A blender's mixing shaft ends inside the trough. At each end it joins a 100 mm stub, which runs out through the end wall. Design the flange on the stub; 60 are needed a year.

The shaft's own flange is 240 mm across. From its side come six M20 bolts on a 185 mm circle, at 30°, 90° and so on, which reach 24 mm past the joint's face. Three dowels, 20 × 35 mm, sit on the same circle at 0°, 120° and 240°. They stay in your flange and stand out 10.5 mm.

The end wall is 40.5 mm behind the joint's face. The stub must draw back far enough to free the dowels, so that the shaft lifts out.

Starting torque is 7,030 N m. Half of the 600 kg agitator, on a bearing 278 mm away, bends the joint with 2.94 × 278 = 820 N m, reversed at every turn. Food powder surrounds it all.

Thickness is decided by the wall behind. At 28 mm the flange has 12.5 mm to draw back, 2 mm more than the dowels need. An M20 nut is 18 mm high and would not fit there, so the flange itself is threaded.

It is a plasma-cut ring of 304, turned to 240 mm with a 100 mm bore. Both mouths of the bore have 12 mm weld bevels, which leave only 4 mm between them. An arc cannot be trusted to melt through that, so when one side is welded, the root is ground out from the other down to sound metal. Then the seam goes right through. The bending reverses at every turn, and an unwelded root would be the start of a crack.

The dowels carry the torque: 7,030 / (3 × 0.0925) = 25.3 kN each. On 20 × 24.5 mm of hole wall that is 52 MPa on average. But the force acts in the middle of the 10.5 mm that stand out, 17.5 mm from the middle of the hole's wall, and tilts the dowel. At the mouth the pressure is 52 × (1 + 6 × 17.5 / 24.5) = 275 MPa. Under a pin, 304 stands about 1.5 times its yield of 205 MPa, or 307 MPa, so the wall holds, with little to spare. The holes are 25 mm deep and leave 3 mm closed at the back, so powder cannot enter there. The bolts end 4 mm short of the back, so if their holes ran through, powder would pack into six threaded pockets. These holes are therefore blind too: flat-bottomed and 26 mm deep, they give the bolts 2 mm of room and leave 2 mm closed at the back. A tap's lead, two turns or 5 mm, would end the full thread at 21 mm, and the bolts would jam before they clamp. So the thread is milled, to within 1.5 mm of the floor. The root of the weld is ground out only during welding, so in the model below the metal between the bevels is still whole.

Welding pulls the ring out of true. The joint's face is therefore turned, and the dowel and bolt holes made to their depths from it, once the flange is on its stub.

The part in CadQuery (millimetres):

```python
"""Stub flange."""

import math

import cadquery as cq

JOURNAL = 100
FLANGE_D, FLANGE_T, FLANGE_PCD, FLANGE_BOLTS = 240, 28, 185, 6
FLANGE_BOLT_IN, FLANGE_BOLT_ROOM = 24, 2  # the bolts' reach past the joint's face, and their room in blind holes with milled threads
FLANGE_DOWEL_D, FLANGE_DOWEL_L, FLANGE_DOWEL_AT = 20, 35, (0, 120, 240)  # between the bolts, shut in blind holes; they carry the torque
FLANGE_DOWEL_OUT, FLANGE_DOWEL_PLAY = 10.5, 0.5  # out of the stub's flange: less than the stub draws back to free the agitator
WELD_BEVEL = 12  # in both faces of a stub's flange: the seam is welded right through, and dressed flush
EDGE = 1


def bolt_circle(d, count):
    """Places that straddle the x axis."""
    angles = [math.radians((k + 0.5) * 360 / count) for k in range(count)]
    return [(d / 2 * math.cos(a), d / 2 * math.sin(a)) for a in angles]


FLANGE_DOWELS = [
    (FLANGE_PCD / 2 * math.cos(math.radians(angle)), FLANGE_PCD / 2 * math.sin(math.radians(angle)))
    for angle in FLANGE_DOWEL_AT
]
bore = JOURNAL
bevel = WELD_BEVEL
hole = 20
dowel_hole = FLANGE_DOWEL_D
dowel_in = FLANGE_DOWEL_L - FLANGE_DOWEL_OUT

flange = (
    cq.Workplane("XY")
    .circle(FLANGE_D / 2)
    .circle(bore / 2)
    .extrude(FLANGE_T)
)
flange = flange.edges("%CIRCLE").edges(cq.selectors.RadiusNthSelector(-1)).chamfer(EDGE)
flange = flange.edges("%CIRCLE").edges(cq.selectors.RadiusNthSelector(0)).chamfer(bevel)

bolt_holes = (
    cq.Workplane("XY")
    .pushPoints(bolt_circle(FLANGE_PCD, FLANGE_BOLTS))
    .circle(hole / 2)
    .extrude(FLANGE_BOLT_IN + FLANGE_BOLT_ROOM)
)
dowel_holes = (
    cq.Workplane("XY")
    .pushPoints(FLANGE_DOWELS)
    .circle(dowel_hole / 2)
    .extrude(dowel_in + FLANGE_DOWEL_PLAY)
)

result = flange.cut(bolt_holes).cut(dowel_holes)
```
